Design the block that carries a crawler's tether connector behind its printed tail, sealed to IP67. Fingers must reach the plug's nut. 60 a year.

Datum: tail face and connector axis, seen from behind.
- Tail: 73 mm wide, from 16.8 below to 16.2 above the axis. It has an 18.5 mm bore, 4.5 deep, then a 12 mm tunnel for leads, and M3 threads at x = ±25.5, y = ±8.
- Connector: M16 × 1.5, 8 mm long, with a 22 mm hexagon over a 16 × 1.5 O-ring.
- A plug guard swings on M3 shoulder screws, 17.5 mm behind the tail at axis height; its legs' inner faces are at x = ±18.3.
- An M5 × 12 ball plunger sits 11 mm below each pivot.
- A 4 × 10 stop pin stands 2 mm out of the right side, 11 mm behind the tail, 6.5 mm up.

The guard is worked with about 20 N.

Threads, a pressed pin and two seals in one small block call for metal. I mill it from 6061.

The block is 35 mm wide, which leaves 0.8 mm to each leg of the guard, and 22 mm long, which brings the connector clear of the tail for fingers. At 31 mm high it leaves 2 mm of metal under the plungers' threads.

A 60 mm wide flange, 5 mm thick, reaches the tail's four threads. An 18 mm pilot centres the block, with play for the print. Round the pilot a groove 1.5 mm deep takes a 20 × 2 O-ring, squeezed 25% against the tail.

The port is drilled right through for the leads and threaded to a depth of 10.5 mm. A counterbore 1.15 mm deep takes the connector's O-ring, squeezed 23%.

The pivot, plunger and pin holes are all blind and miss the port, the plungers' holes by about 1.4 mm, so no water can pass through them.

The model, in CadQuery:

```python
"""Socket body. Holds the connector clear of the tail, where fingers reach the coupling nut of a standard M12 lead. Z points rearward, Y up."""

import cadquery as cq

PITCH = {2: 0.4, 2.5: 0.45, 3: 0.5, 4: 0.7, 5: 0.8, 16: 1.5}
CLEAR = {2: 2.4, 2.5: 2.9, 3: 3.4, 4: 4.5}
LEAD_IN = 0.3
PRESS = 0.02
REAM_STOCK = 0.2
GROOVE_W = 2.7
GROOVE_DEPTH = 1.5
RING_WIDTH = 2.1
RING_DEPTH = 1.15
BODY_L = 203
BLIND_THREAD = 5.3
BLIND_DRILL = 6.4
SOCKET_W, SOCKET_T, SOCKET_L, SOCKET_R = 35, 31, 22, 2
FLANGE_W = 60
FLANGE_T = 5
FLANGE_R = 5
PILOT_D = 18
PILOT_L = 4
FLANGE_SCREWS = [(x, v) for x in (-25.5, 25.5) for v in (-8, 8)]
FLANGE_RING = 20  # bore of the O-ring round the pilot
PORT_D = 16
PORT_THREAD = 10.5
LATCH_HALF = 19.5
LATCH_Y = 119
LATCH_LEG = 9
STOP_PIN_D, STOP_PIN_L = 4, 10  # ISO 2338
DETENT_ARM = 11
PLUNGER_D = 5
PLUNGER_THREAD = 13
PLUNGER_DRILL = 14.5
STOP_OFFSET, STOP_PIN_HOLE = (LATCH_LEG + STOP_PIN_D) / 2, STOP_PIN_L - LATCH_HALF + SOCKET_W / 2
LATCH_AT = LATCH_Y - BODY_L / 2


def tapped(at, d, thread, drilled):
    """A blind tapped hole, down from the workplane."""
    return cut(at, d, thread).union(cut(at, d - PITCH[d], drilled))


def mouth(at, d):
    """The lead-in of a hole at the workplane."""
    return cq.Workplane(obj=cq.Solid.makeCone(d / 2 + LEAD_IN, d / 2, LEAD_IN, at.plane.origin, at.plane.zDir * -1))


def seat(at, d, depth):
    """A bore with its lead-in, down from the workplane."""
    return cut(at, d, depth).union(mouth(at, d))


def reamed(at, d, depth, fit=-PRESS):
    """A blind hole for a dowel, down from the workplane."""
    return seat(at, d + fit, depth).union(cut(at, d - REAM_STOCK, depth + 0.6))


def cut(at, d, depth):
    """A plain hole, down from the workplane."""
    return at.circle(d / 2).extrude(-depth)


def side(s, y, z):
    """A workplane on a side of the socket, facing outward."""
    return cq.Workplane(cq.Plane(origin=(s * SOCKET_W / 2, y, z), xDir=(0, 1, 0), normal=(s, 0, 0)))


flange = cq.Workplane("XY").box(FLANGE_W, SOCKET_T, FLANGE_T, centered=(True, True, False)).edges("|Z").fillet(FLANGE_R)
socket = cq.Workplane("XY").box(SOCKET_W, SOCKET_T, SOCKET_L, centered=(True, True, False)).edges("|Z").fillet(SOCKET_R)
pilot = cq.Workplane("XY").circle(PILOT_D / 2).extrude(-PILOT_L)
body = flange.union(socket).union(pilot)

# groove for the O-ring against the tail
groove = cq.Workplane("XY").circle(FLANGE_RING / 2 + GROOVE_W).circle(FLANGE_RING / 2).extrude(GROOVE_DEPTH)
body = body.cut(groove)

top = cq.Workplane("XY", origin=(0, 0, SOCKET_L))
body = body.cut(tapped(top, PORT_D, PORT_THREAD, SOCKET_L + PILOT_L))
body = body.cut(cut(top, PORT_D + 2 * RING_WIDTH, RING_DEPTH))

screws = cq.Workplane("XY", origin=(0, 0, FLANGE_T)).pushPoints(FLANGE_SCREWS)
body = body.cut(cut(screws, CLEAR[3], FLANGE_T))

for s in (-1, 1):
    body = body.cut(tapped(side(s, 0, LATCH_AT), 3, BLIND_THREAD, BLIND_DRILL))
    body = body.cut(tapped(side(s, -DETENT_ARM, LATCH_AT), PLUNGER_D, PLUNGER_THREAD, PLUNGER_DRILL))
body = body.cut(reamed(side(1, STOP_OFFSET, LATCH_AT - STOP_OFFSET), STOP_PIN_D, STOP_PIN_HOLE))

result = body
```
